This housing joins a robot's upper arm to its forearm. Datum: x is the forearm's roll axis; the elbow axis runs along y at x 0, z −155.

- Elbow gear: seat at y −91, pilot 124, 20 deep, sixteen M6 on 135.
- Its motor: 80 square, 136 long, seat at y −57 facing +y, pilot 70, four M6 on 90. A 32 mm shaft passes between; grease stays on the gear's side.
- Roll gear: seat at x 112, pilot 110, twelve M4 on 102.
- Its motor plate, 117 × 94: enters from behind, seats at x 69, M4 at y ±39, z 4.3 and −22.7.
- Cable gland: 88 face, 44 opening, four M4 on 74, at (12, −92, 17), facing −y.
- Rear cover: on a sloping rim about (−56, 0, 17), six M4 at 94, ±38; −18, ±68; −94, ±38 (up the slope, across).
- End cap: 144 round, seat at y 100, six M4 on 132 about the elbow axis.
- Zeroing block: 42 × 20, seat centred 82.5 from the elbow axis at 62° and y −76, facing 45° (both from +x towards +z), two M6 12 apart.
- Stop faces: −42° and 132° from +x towards +z, 4.3 kN at radius 95.

Elbow torque peaks at 412 N m. IP54. Each kilogram costs the shoulder 6.3 N m. 1,500 yearly.

Weight counts and the inside is one winding room, so I cast it in A356 aluminium, in sand round a single core. Most walls are 6 mm.

Two bodies make the shape. A 149 mm drum lies round the elbow axis, just over the gear's bolt circle. An oval barrel lies along the roll axis, and a waist with cast fillets joins them. Between elbow gear and motor stands a 14 mm wall that takes the motor's screws, with a 47 mm bore for a lip seal on the 32 mm shaft. The four screw holes run through to the grease, so the screws go in with threadlocker, which seals them.

The drum's far end opens 118 mm wide to let the motor in; an 80 mm square with sharp corners would measure 113 mm across them. The barrel's rear is cut off at a lean of 40°. Inside its 15 mm rim that leaves an opening of about 190 × 120 mm, enough for the motor plate. The two stop lugs are cast on the drum. Gear, motor and gland seats are machined afterwards.

CAD program (build123d, mm):

```python
"""Elbow housing."""

import functools
import math
from collections import namedtuple
from build123d import *

X, Y, Z = Vector(1, 0, 0), Vector(0, 1, 0), Vector(0, 0, 1)
PITCH = {3: 0.5, 4: 0.7, 5: 0.8, 6: 1, 8: 1.25, 10: 1.5, 12: 1.75, 14: 2}
CLEAR = {3: 3.4, 4: 4.5, 5: 5.5, 6: 6.6, 8: 9, 10: 11, 12: 13.5, 14: 15.5}
DRAFT = math.tan(math.radians(1.2))
LEAD_IN = 0.5
MID_H7 = 0.02  # the reducers' seats are cut to the middle of their tolerance
Holes = namedtuple("Holes", "plane points d depth kind", defaults=["drilled"])  # they go in against the plane's normal
Seat = namedtuple("Seat", "plane steps")  # a stepped bore: (diameter, depth), widest first
Slot = namedtuple("Slot", "plane length depth width", defaults=[4])  # for the key that zeroes an axis: round at the plane's origin, open toward its +x


def facing(way, x=0, y=0, z=0):
    """The plane through a point that looks along an axis."""
    return Plane((x, y, z), x_dir=Y if abs(way.X) > 0.99 else X, z_dir=way)


def polar(r, angle, x=0, y=0):
    return x + r * math.cos(math.radians(angle)), y + r * math.sin(math.radians(angle))


def circle(d, count, first=0):
    return [polar(d / 2, first + 360 * k / count) for k in range(count)]


def pair(a):
    return [(-a / 2, 0), (a / 2, 0)]


def both_sides(points):
    return [*points, *((x, -y, *more) for x, y, *more in reversed(points) if y)]


def radial(plane, r, angle):
    """A plane moved out along a radius."""
    return Plane(plane.location * Rot(0, 0, angle) * Pos(r, 0))


def tapped(plane, points, size, depth):
    return Holes(plane, points, size, depth, "tapped")


def tapped_through(plane, points, size, depth):
    return Holes(plane, points, size, depth, "tapped through")


def on_drum(centre, radius, angle, draft=DRAFT):
    """The plane that touches the near half of a drafted drum about y, at an angle above +x; its x lies along the drum."""
    way = X.rotate(Axis.Y, -angle)
    return Plane(Vector(centre) + way * radius, x_dir=Y + way * draft, z_dir=way - Y * draft)


ELBOW_RISE = 155
Motor = namedtuple("Motor", "frame flange stator brake length pilot circle screw shaft shaft_length power_at signal_at")
MOTOR_80 = Motor(80, 8, 78, 114, 136, 70, 90, 6, 19, 35, 101, 119)
Cycloid = namedtuple("Cycloid", "flange pilot carrier case_from flange_from flange_to length circle count screw bolts bolt pin throw")
REDUCER_3 = Cycloid(145, 124, 105, 6, 24, 44, 62, 135, 16, 6, both_sides([(-21, 30), (0, 32), (21, 30)]), 10, 4, 0.9)  # size 20E
CASE_4_HOLES = Holes(facing(Z, z=14), circle(102, 12, 15), CLEAR[4], 14)
GLAND_HOLES = Holes(facing(Z, z=8), circle(74, 4, 45), CLEAR[4], 8)
CABLE_PORT = 44
J3_FACE = -135
NOSE, ELBOW_WALL = 143, 6
ELBOW_FROM, ELBOW_TO, ELBOW_DRUM_R, J3_MOTOR_Y = J3_FACE + REDUCER_3.flange_to, 100, 74.5, -57
ELBOW_ROWS = [(NOSE, 0, 0, 64, 64, 2), (110, 3, 4, 73, 68, 2.2), (58, 5, 12, 87, 73, 2.5), (-2, 5, 25, 103, 76, 2.7), (-56, 17, 40, 111, 76, 2.8)]  # middle x and z, lean, half height, half width, fullness
HATCH_RIM = 15
HATCH = Plane((ELBOW_ROWS[-1][0], 0, ELBOW_ROWS[-1][1]), x_dir=Z.rotate(Axis.Y, ELBOW_ROWS[-1][2]), z_dir=(-X).rotate(Axis.Y, ELBOW_ROWS[-1][2]))
HATCH_TAPS = tapped(HATCH, both_sides([(94, 38), (-18, 68), (-94, 38)]), 4, 9)
BELLY_ROWS = [(-160, -50, 62, -50, 70), (-125, -62, 82, -50, 78), (-95, -74, 108, -48, 80), (-62, -82, 124, -46, 76), (-25, -76, 130, -46, 66)]  # z, x from and to, y from and to
RIBS = [(48, 103, 36), (101, 87, 24)]  # x, top, half length
RIB_W = 13
GLAND_BOSS = [(37, -48, 10, 82, 61), (25, -75, 14, 65, 55), (12, -92, 17, 47, 47)]  # middle, half length, half height
ELBOW_GLAND = facing(-Y, *GLAND_BOSS[-1][:3]).rotated((0, 45, 0))
ELBOW_BOSS = tapped(facing(-Y, 0, -80, -60), [(0, 0)], 8, 10)  # for the user's hose clip
ELBOW_LUGS = [(-42, [(64, 0, 1), (100, 0, 2), (100, 12, 4), (64, 34, 1)]), (132, [(64, -34, 1), (100, -12, 4), (100, 0, 2), (64, 0, 1)])]  # the J3 stops: the struck flank's angle, outline
ZERO_BLOCK, ZERO_R, ZERO_ANGLE, ZERO_LEAN = (42, 20, 13), ELBOW_DRUM_R + 8, 62, 17  # it leans clear of the barrel
ZERO_HOLES = Holes(facing(Z, z=ZERO_BLOCK[2]), pair(12), CLEAR[6], ZERO_BLOCK[2])
ZERO_PAD = Plane(on_drum((0, -76, -ELBOW_RISE), ZERO_R, ZERO_ANGLE).location * Rot(ZERO_LEAN, 0, 0))
ZERO_TAPS = tapped(ZERO_PAD, ZERO_HOLES.points, 6, 8.5)
J3_SEAT = Seat(facing(-Y, 0, ELBOW_FROM, -ELBOW_RISE), [(REDUCER_3.pilot + MID_H7, 20), (47, 27), (36, J3_MOTOR_Y - ELBOW_FROM)])
J3_MOTOR_SEAT = Seat(facing(Y, 0, J3_MOTOR_Y, -ELBOW_RISE), [(MOTOR_80.pilot, 3.5)])
J3_CASE_TAPS = tapped(J3_SEAT.plane, circle(REDUCER_3.circle, REDUCER_3.count, 90), 6, 17)
J3_MOTOR_TAPS = tapped_through(J3_SEAT.plane.offset(-20), circle(MOTOR_80.circle, 4, 45), 6, 14)
J3_FILL = tapped(on_drum((0, -64, -ELBOW_RISE), ELBOW_DRUM_R + 1, 191.25), [(0, 0)], 8, 18)
J3_FILL_WAY = Holes(J3_SEAT.plane.offset(-20), [polar(55, 191.25)], 5, 7)
SIDE_PORT = 118
SIDE_TAPS = tapped(facing(Y, 0, ELBOW_TO, -ELBOW_RISE), circle(132, 6), 4, 9)
ELBOW_GLAND_TAPS = tapped(ELBOW_GLAND, GLAND_HOLES.points, 4, 10)
RIB_TAPS = [tapped(facing(Z, x, 0, top), [(0, 8 - half), (0, half - 8)], 5, 7) for x, top, half in RIBS]
BULKHEAD, J4_FLANGE = 98, 112
J4_SEAT = Seat(facing(X, NOSE), [(110 + MID_H7, NOSE - J4_FLANGE), (60, NOSE - BULKHEAD)])
J4_CASE_TAPS = tapped_through(facing(X, J4_FLANGE), CASE_4_HOLES.points, 4, J4_FLANGE - BULKHEAD)
INDEX_ANGLE = -58
J4_ZERO = Slot(radial(J4_SEAT.plane, 62, INDEX_ANGLE), 7, 6)  # in the nose
J4_CENTRES = 71.7
MOTOR_PLATE_T = 5
J4_MOTOR = Plane((64, 0, -J4_CENTRES), x_dir=Z, z_dir=X)
J4_SLOTS, J4_CAMS = both_sides([(76, 39)]), both_sides([(49, 39)])
J4_PLATE_TAPS = tapped(Plane(J4_MOTOR.offset(MOTOR_PLATE_T).origin, x_dir=Z, z_dir=-X), J4_SLOTS + J4_CAMS, 4, 11)


def inward(points, by):
    """An anticlockwise outline's points, moved in by a distance."""
    moved = []
    for a, b, c in zip([points[-1], *points], points, [*points[1:], points[0]]):
        a, b, c = (Vector(*p[:2]) for p in (a, b, c))
        m, n = Z.cross(b - a).normalized(), Z.cross(c - b).normalized()
        moved.append(b + (m + n) * (by / (1 + m.dot(n))))
    return moved


def rounded(corners, inset=0):
    """An anticlockwise outline through (x, y, corner radius)."""
    points, arcs = inward(corners, inset), []
    for a, b, c, corner in zip([points[-1], *points], points, [*points[1:], points[0]], corners):
        u, v = (a - b).normalized(), (c - b).normalized()
        r, half = max(corner[2] + math.copysign(1, u.cross(v).Z) * inset, 1), math.acos(u.dot(v)) / 2
        arcs.append((b + u * (r / math.tan(half)), b + (u + v).normalized() * (r / math.sin(half) - r), b + v * (r / math.tan(half))))
    lines = [Edge.make_line(a[2], b[0]) for a, b in zip(arcs, [*arcs[1:], arcs[0]])]
    return Face(Wire([e for arc, line in zip(arcs, lines) for e in (Edge.make_three_point_arc(*arc), line)]))


def box_corners(x0, x1, half, r):
    return [(x0, -half, r), (x1, -half, r), (x1, half, r), (x0, half, r)]


def smooth(points):
    return Face(Wire([Edge.make_spline([Vector(p) for p in points], periodic=True, parameters=list(range(len(points) + 1)))]))


def oval(x0, x1, y0, y1, n=2):
    """A section that is longest at y = 0; n is 2 for an ellipse and 3 for a full one."""
    points = []
    for c, s in circle(2, 24, 180):
        r = (abs(c) ** n + abs(s) ** n) ** (-1 / n)
        points.append(((x0 + x1) / 2 + r * c * (x1 - x0) / 2, r * s * (y1 if s > 0 else -y0)))
    return smooth(points)


def lofted(sections, ruled=False):
    return Solid.make_loft([s.outer_wire() for s in sections], ruled)


def tapered(corners, plane, levels):
    """A prism through levels of (height, inset)."""
    return lofted([plane.offset(h) * rounded(corners, inset) for h, inset in levels], True)


def slab(corners, half):
    """A prism across y that is drafted both ways from y = 0."""
    return tapered(corners, Plane.XZ, [(-half, half * DRAFT), (0, 0), (half, half * DRAFT)])


def prism(face, plane, z0, z1):
    return Solid.extrude(plane.offset(z0) * face, plane.z_dir * (z1 - z0))


def half_section(points):
    """A face through (radius, z), to be revolved about z."""
    return Face(Wire.make_polygon([(r, 0, z) for r, z in points]))


def spun(points, plane=Plane.XY):
    return plane * Solid.revolve(half_section(points), 360, Axis.Z)


def rod(d, z0, z1, plane=Plane.XY, at=(0, 0), d1=None):
    return spun([(0, z0), (d / 2, z0), ((d1 or d) / 2, z1), (0, z1)], Plane(plane.location * Pos(*at)))


def drill(*patterns):
    """Cuts holes. A blind thread has its core hole three pitches deeper."""
    tools = []
    for h in patterns:
        section = [(0, 0), (h.d / 2, 0), (h.d / 2, -h.depth)]
        if h.kind == "tapped":
            core = round(h.d - PITCH[h.d] + 0.01, 1) / 2
            section += [(core, -h.depth), (core, -h.depth - 3 * PITCH[h.d])]
        tool = spun([*section, (0, section[-1][1])])
        tools += [h.plane.location * Pos(*p) * tool for p in h.points]
    add(tools, mode=Mode.SUBTRACT)


def bore(*seats):
    """Cuts stepped bores, each step with a lead-in."""
    for seat in seats:
        section, top = [(0, 0)], 0
        for d, depth in seat.steps:
            section += [(d / 2 + LEAD_IN, -top), (d / 2, -top - LEAD_IN), (d / 2, -depth)]
            top = depth
        add(spun([*section, (0, -top)], seat.plane), mode=Mode.SUBTRACT)


def notch(*slots):
    for slot in slots:
        r = slot.width / 2
        sides = Wire.make_polygon([(0, -r), (slot.length, -r), (slot.length, r), (0, r)], close=False)
        add(prism(Face(Wire([*sides.edges(), Edge.make_three_point_arc((0, r), (-r, 0), (0, -r))])), slot.plane, -slot.depth, 0), mode=Mode.SUBTRACT)


def blended(a, b, r):
    """Two bodies joined with a cast fillet."""
    both = a.fuse(b)
    return both.fillet(r, new_edges(a, b, combined=both))


def block_pad(plane, start, width):
    """The pad under a block; it runs on to the mould's parting."""
    return tapered(box_corners(start, -plane.origin.Y, width / 2 + 2, 3), plane, [(-15, -1), (0, 0)])


def drum(r, y0, y1, x, z):
    """A barrel about y, drafted both ways from y = 0."""
    return spun([(0, y0), (r, y0), (r + max(-y0, y1) * DRAFT, 0), (r, y1), (0, y1)], Plane((x, 0, z), x_dir=-X, z_dir=Y))


def elbow_section(row, inset=0):
    x, z, lean, high, wide, n = row
    return Plane((x, 0, z), x_dir=Z.rotate(Axis.Y, lean), z_dir=(-X).rotate(Axis.Y, lean)) * oval(inset - high, high - inset, inset - wide, wide - inset, n)


def elbow_belly(wall=0):
    """The waist between the drum and the barrel."""
    return lofted([Plane.XY.offset(z) * oval(x0 + wall, x1 - wall, y0 + wall, y1 - wall, 2.5) for z, x0, x1, y0, y1 in BELLY_ROWS])


@functools.cache
def elbow_skin():
    with BuildPart() as skin:
        barrel = lofted([elbow_section(row) for row in ELBOW_ROWS])
        boss = lofted([Plane((x, y, z), x_dir=X, z_dir=-Y) * oval(-long, long, -high, high) for x, y, z, long, high in GLAND_BOSS])
        foot = blended(elbow_belly(), drum(ELBOW_DRUM_R, ELBOW_FROM, ELBOW_TO, 0, -ELBOW_RISE), 14)
        add(blended(blended(foot, barrel, 10), boss, 8))
        for x, top, half in RIBS:
            add(slab([(x - RIB_W / 2 - 1, top - 35, 2), (x + RIB_W / 2 + 1, top - 35, 2), (x + RIB_W / 2, top, 2), (x - RIB_W / 2, top, 2)], half))
        add(block_pad(ZERO_PAD, -13, ZERO_BLOCK[1]))
        add(rod(28, ELBOW_BOSS.plane.origin.Y, 0, ELBOW_BOSS.plane, d1=22))
        for angle, corners in ELBOW_LUGS:
            add(tapered(corners, radial(J3_SEAT.plane, 0, angle), [(ELBOW_FROM, ELBOW_FROM * DRAFT), (-8, 0)]))
    return skin.part


@functools.cache
def elbow_room():
    with BuildPart() as room:
        add(lofted([elbow_section(row, wall) for row, wall in zip(ELBOW_ROWS, [ELBOW_WALL] * 4 + [HATCH_RIM])]))
        add(elbow_belly(ELBOW_WALL + 1))
        split(bisect_by=Plane.YZ.offset(BULKHEAD), keep=Keep.BOTTOM)
        r, end = ELBOW_DRUM_R - ELBOW_WALL, ELBOW_TO - J3_MOTOR_Y
        add(spun([(0, 0), (r - 4, 0), (r, 4), (r, end - 22), (SIDE_PORT / 2, end - 13), (SIDE_PORT / 2, end), (0, end)], J3_MOTOR_SEAT.plane))
        add(rod(CABLE_PORT + 50, -45, -14, ELBOW_GLAND, d1=CABLE_PORT + 16))
        add(rod(CABLE_PORT, -20, 0, ELBOW_GLAND))
        add([rod(17, -30, 0, J4_PLATE_TAPS.plane, at, 14) for at in J4_PLATE_TAPS.points], mode=Mode.SUBTRACT)
    return room.part


with BuildPart() as part:
    add(elbow_skin())
    add(elbow_room(), mode=Mode.SUBTRACT)
    notch(J4_ZERO)
    drill(J3_FILL_WAY)
    bore(J3_SEAT, J3_MOTOR_SEAT, J4_SEAT)
    drill(J3_CASE_TAPS, J3_MOTOR_TAPS, J3_FILL, SIDE_TAPS, ELBOW_GLAND_TAPS, J4_CASE_TAPS, J4_PLATE_TAPS, HATCH_TAPS, ZERO_TAPS, ELBOW_BOSS, *RIB_TAPS)

result = part.part
```
